- Covers the outside of a hip bearing cheek on a walking robot, below the drive that works the leg.
- Datum: hip centre; x outward along the pitch axis, y back, z up, mm.
- Cheek: flat face at x 54, with an eye of radius 28 about the axis. Two M3 threads at y ±16, z 33. From about z 61 the face slopes outward at 45°, to x 92 at z 99.
- Drive above: a drum Ø78 along x, with its axis at z 156.
- A push rod with Ø26 eyes, at x 62 to 77, works ahead of the cheek. Its lower ball swings at radius 81 about the hip, from 41° above level in front to straight below, where the rod passes close to the cover's lower end.
- Inner covers face each other across the robot's midline, at x 150.
- Load: touch and knocks. 40 a year, indoors.

The hard part is the rod, which crosses in front of and below the cover when the hip folds. Sintered PA12 lets me change the section at every height, so I loft it through seven outlines with walls 2.5 mm thick, measured level. Square to the surface that leaves about 2.1 mm where the outer face slopes most above the hip centre, and 1.2 mm along the lower outer edge at z -30, which can still be sintered.

At the top the cover is 84 mm deep from front to back and reaches x 136 at most, 14 mm short of the midline. Below the hip centre it narrows to 20 mm at the lower end, to let the rod past. With the hip fully folded this still limits how far the leg can roll.

The top ends at z 106, 11 mm under the drum, and is open. A sloping cut follows the cheek's 45° face with about 2 mm to spare.

A plate 3 mm thick, from z 10 to z 55, lies on the cheek and takes two M3 × 10 screws. They are reached through holes in the outer wall, so no flange shows outside.

The plate is all that holds the cover, so its ends slant with the side walls and run into both all the way up. A straight strip 12 mm tall round the screws is too weak for knocks: its ends meet the side walls over only 9 × 2.6 mm each, as the walls lean away from them above z 36, and a push of about 16 N on the outer face at z 90 twists such joints to yield (28 MPa in shear). The plate's joints of 45 × 2.6 mm take about 95 N there.

The part in build123d (millimetres):

```python
"""Hip cover."""

import functools
import math
from dataclasses import dataclass, replace
from build123d import *

WALL = 2.5
PITCH = {2.5: 0.45, 3: 0.5, 4: 0.7, 5: 0.8, 6: 1, 8: 1.25}
CLEARANCE = {2.5: 2.9, 2.9: 3.4, 3: 3.4, 4: 4.5, 5: 5.5, 6: 6.6, 8: 9}
HEADS = {"ISO4762": {2.5: (4.5, 2.5, 2), 3: (5.5, 3, 2.5), 4: (7, 4, 3), 5: (8.5, 5, 4), 6: (10, 6, 5), 8: (13, 8, 6)},
         "ISO7380": {3: (5.7, 1.65, 2), 4: (7.6, 2.2, 2.5), 5: (9.5, 2.75, 3), 6: (10.5, 3.3, 4), 8: (14, 4.4, 5)},
         "ISO4026": {3: (3, 0, 1.5)}, "TAPPING": {2.9: (5.6, 2.4, 2)}}
ADD = Mode.ADD
CUT = Mode.SUBTRACT
WAYS = {"+x": (1, 0, 0), "-x": (-1, 0, 0), "+y": (0, 1, 0), "-y": (0, -1, 0), "+z": (0, 0, 1), "-z": (0, 0, -1)}
piece = functools.cache


def both(*points):
    """The points and their mirror images across the second axis."""
    return [*points, *[(-p[0], *p[1:]) for p in reversed(points) if p[0]]]


def joined(runs):
    """A face from runs of one point (a corner) or three (an arc), linked by lines."""
    edges = []
    for run, following in zip(runs, runs[1:] + runs[:1]):
        if len(run) == 3:
            edges.append(Edge.make_three_point_arc(*run))
        if (run[-1] - following[0]).length > 1e-5:
            edges.append(Edge.make_line(run[-1], following[0]))
    face = Face(Wire(edges))
    return face if face.normal_at().Z > 0 else -face


def outline(*corners, radius=0):
    """A polygon through (u, v) or (u, v, corner radius)."""
    points, runs = [Vector(c[0], c[1]) for c in corners], []
    for k, (p, corner) in enumerate(zip(points, corners)):
        r = corner[2] if len(corner) > 2 else radius
        a, b = (points[k - 1] - p).normalized(), (points[(k + 1) % len(points)] - p).normalized()
        half = math.acos(max(-1, min(1, a.dot(b)))) / 2
        runs.append([p + a * (r / math.tan(half)), p + (a + b).normalized() * (r / math.sin(half) - r), p + b * (r / math.tan(half))] if r else [p])
    return joined(runs)


def plane(axis, level):
    """Sketches across x read (y, z), across y (x, z), across z (x, y)."""
    return {"x": Plane.YZ.offset(level), "y": Plane.XZ.offset(-level), "z": Plane.XY.offset(level)}[axis]


def slab(sketch, axis, start, end, mode=ADD, bevel=(0, 0), at=Location()):
    """Extrudes one or more sketches along an axis; bevel: the chamfers at start and end."""
    way, solids = Vector(WAYS["+" + axis]), []
    for face in sketch if isinstance(sketch, list) else [sketch]:
        solid = Solid.extrude(plane(axis, start) * face, way * (end - start))
        for level, size in zip((start, end), bevel):
            if size:
                solid = solid.chamfer(size, None, [e for e in solid.edges() if all(abs(e.position_at(t).dot(way) - level) < 1e-4 for t in (0, 0.5))])
        solids.append(solid.moved(at))
    add(solids, mode=mode)


def skin(axis, *rows, mode=ADD, ruled=True):
    """Lofts through (level, sketch) rows."""
    add(Solid.make_loft([(plane(axis, level) * face).outer_wire() for level, face in rows], ruled), mode=mode)


def facing(way, level=0, u=0, v=0, spin=0):
    """A frame on that sketch plane whose z points along way; its y is up, or back if z is upright."""
    z, y = Vector(WAYS[way]), Vector(WAYS["+y" if way[1] == "z" else "+z"])
    return Plane(plane(way[1], level).from_local_coords((u, v)), y.cross(z), z).location * Rot(0, 0, spin)


@dataclass(frozen=True)
class Screws:
    """A set of like screws; each spot is under a head, with z pointing out."""
    d: float
    length: float
    spots: tuple
    kind: str = "ISO4762"

    @property
    def name(self):
        return f"{self.kind} {'M' * (self.kind != 'TAPPING')}{self.d:g}x{self.length:g}"

    def moved(self, frame):
        return replace(self, spots=tuple(frame * s for s in self.spots))

    def holes(self, d, top, bottom):
        add([Solid.make_cylinder(d / 2, top - bottom, Plane(s).offset(bottom)) for s in self.spots], mode=CUT)

    def tap(self, extra=0):
        """The threads, or the pilots of screws that cut their own."""
        self.holes(2.3 if self.kind == "TAPPING" else self.d, 0, -self.length - extra - math.ceil(3 * PITCH.get(self.d, 1)) / 2 - 0.5)

    def clear(self, sunk=0):
        """The clearance holes, with counterbores that reach `sunk` over the heads' seats."""
        self.holes(CLEARANCE[self.d], 0, -self.length)
        if sunk:
            self.holes(math.ceil(HEADS[self.kind][self.d][0] * 2 + 1) / 2 + 0.1, sunk, 0)


def screws(d, length, way, level, points, kind="ISO4762"):
    return Screws(d, length, tuple(facing(way, level, *p) for p in points), kind)


COLLAR_X = (76, 92)
CHEEK_X = (38, 54)
HIP_COVER_SCREWS = screws(3, 10, "+x", CHEEK_X[1] + 3, both((16, 33)))


def hip_cover_row(x, half):
    return outline((CHEEK_X[1] + 0.4, -half, 1), (x, -half, min(half, x - CHEEK_X[1]) * 0.8), (x, half, min(half, x - CHEEK_X[1]) * 0.8), (CHEEK_X[1] + 0.4, half, 1))


@piece
def make_hip_cover():
    rows = [(-36, 84, 10), (-30, 95, 13.5), (-8, 97.5, 27), (8, 99, 32), (48, 126, 37), (72, 136, 40), (106, 134, 42)]  # z, x, half depth; the low end tapers to pass the rod
    with BuildPart() as cover:
        skin("z", *[(z, hip_cover_row(x, half)) for z, x, half in rows])
        skin("z", *[(z + WALL * (z < -32) + (z > 100), outline((40, -half + WALL, 1), (x - WALL, -half + WALL, min(half, x - CHEEK_X[1]) * 0.75), (x - WALL, half - WALL, min(half, x - CHEEK_X[1]) * 0.75), (40, half - WALL, 1))) for z, x, half in rows], mode=CUT)
        slab(outline(*both((31, 10), (36.5, 55))), "x", CHEEK_X[1], CHEEK_X[1] + 3)  # its ends stay within the leaning side walls, all the way up
        slab(outline((40, 45), (COLLAR_X[1] + 7, 101), (COLLAR_X[1] + 7, 120), (40, 120)), "y", -60, 60, CUT)
        HIP_COVER_SCREWS.clear(80)
    return cover.part


result = make_hip_cover()
```
